One axle is to serve all the running wheels of a small track trolley, so that the depot stocks a single spare.

- Three wheels each turn on two 6001 bearings (bore 12 mm) between two walls. The walls are 5 mm thick, measure 70 mm over their outer faces, and have reamed 12 mm holes.
- Two rollers are held on one side only, by an arm 10 mm thick with the same hole. Arm, spacer and bearings stack to 70.5 mm and must be clamped endwise.
- Worst load: 250 N on such a roller, acting up to 63 mm from the arm's face.
- The axle stands still, is out in the rain, and must come out without a press.
- 60 a year.

A length of 70 mm suits both places. It ends flush with the walls at the wheels, and it is 0.5 mm shorter than the rollers' stack, so an end screw with a washer nips the stack and not the axle.

The diameter is 11.96 mm: 0.04 mm under the bearing's bore, so it pushes in and out by hand. Both ends get an M6 thread 15 mm deep, which leaves about 3 mm of wall round it, and a 0.5 mm chamfer to lead into the bearings.

The arm's face falls within the threaded length, so I check the hollow section there: 250 x 63 = 15.8 N m on 157 mm³ is 100 MPa. Stainless 303 bears twice that, doesn't rust to its bearings, and cuts and taps easily. It starts as bright bar and is ground to size.

CAD program (CadQuery, mm):

```python
"""Axle."""

import cadquery as cq

PITCH = {3: 0.5, 4: 0.7, 5: 0.8, 6: 1, 8: 1.25, 10: 1.5, 12: 1.75}
B6001_BORE = 12
LEAD_IN = 0.5
BEAM_W = 70
AXLE_D, AXLE_L, AXLE_THREAD = B6001_BORE - 0.04, BEAM_W, 15


def tap_blind(body, face, m, depth):
    return body.faces(face).workplane(origin=(0, 0, 0)).cboreHole(m - PITCH[m], m, depth, depth + 3 * PITCH[m])


def pin(d, length, edge=LEAD_IN):
    return cq.Workplane("XY").circle(d / 2).extrude(length).faces("<Z or >Z").edges().chamfer(edge)


axle = pin(AXLE_D, AXLE_L)
axle = tap_blind(axle, "<Z", 6, AXLE_THREAD)
axle = tap_blind(axle, ">Z", 6, AXLE_THREAD)

result = axle
```
